The front and rear of a robot's column are closed by flat strips of 3 mm ABS (2,300 MPa), 114 mm wide and screwed to plates 695 mm apart. Alone they bow as soon as they warm. I want a stiffener behind each strip, in pairs, four to a robot and 120 a year.

Measure from the strip's back and middle. The plates' inner faces are 687 mm apart. A stiffener may lie between 44 and 50 mm from the middle, as a fan and a loudspeaker fill the centre and cover edges lie outside. It may reach 38 mm inward before it meets the shelves. Warming by 10 K with the screws tight squeezes strip and stiffeners with about 800 N, which they must bear without buckling. A 20 N push at mid height should move the strip by less than 2 mm. No fastener may show in front.

The bare strip has a second moment of only 256 mm⁴ and buckles at about 12 N. It needs depth, not more thickness. A flat bar on edge gives that, laser-cut from the strip's own 3 mm black ABS. The same plastic can be solvent-cemented with no screw in sight, and it grows with the strip, so the two don't bend each other as they warm.

Two ribs 30 mm deep raise the section to about 46,000 mm⁴. It then buckles at about 2.1 kN, against 800 N, and gives way 1.3 mm under the 20 N push. The 800 N comes in through the strip, though, 5.7 mm outside the centroid of the whole section. If the ends can turn freely, it bows the strip inward by up to 5.7 × (1/cos(90° × √(800/2,100)) − 1), about 4 mm. The ribs then reach 34 mm inward, still short of the shelves.

The length is 683 mm, which leaves 2 mm to each plate for growth and for placing by hand. Over the last 60 mm the depth falls to 12 mm, since there is little bending moment at the ends: the push makes none there, and with ribs so shallow the 800 N comes in only 1.3 mm outside the centroid. Both ends are alike, so it can't go in the wrong way round.

CAD program (FreeCAD, mm):

```python
"""Strip rib. Cemented on edge, from the foot plate to the top plate. It is of the strip's own plastic, so that the two don't bend each other as they warm.

x runs inward from the strip's back, y along the rib from its mid length, and z through its thickness from its own side. It stands 45 to 48 mm from the strip's middle."""

import FreeCAD as App
import Part
from FreeCAD import Vector

SKIN_T = 3
RIB_DEPTH = 30
RIB_END_DEPTH = 12
RIB_TAPER = 60
RIB_PLAY = 2
PLATE_T = 8
DECK_Z = 268
GAP_H = 48
TOP_Z = 1025
GAP_Z = DECK_Z + PLATE_T + SKIN_T
COLUMN_Z = GAP_Z + GAP_H
FOOT_Z = COLUMN_Z + SKIN_T
FOOT_TOP = FOOT_Z + PLATE_T
RIB_L = TOP_Z - FOOT_TOP - 2 * RIB_PLAY

half = [(0, RIB_L / 2), (RIB_END_DEPTH, RIB_L / 2), (RIB_DEPTH, RIB_L / 2 - RIB_TAPER)]
points = [Vector(x, -y, 0) for x, y in half] + [Vector(x, y, 0) for x, y in half[::-1]]
rib = Part.Face(Part.makePolygon(points + points[:1])).extrude(Vector(0, 0, SKIN_T))

result = rib
Part.show(result)
```
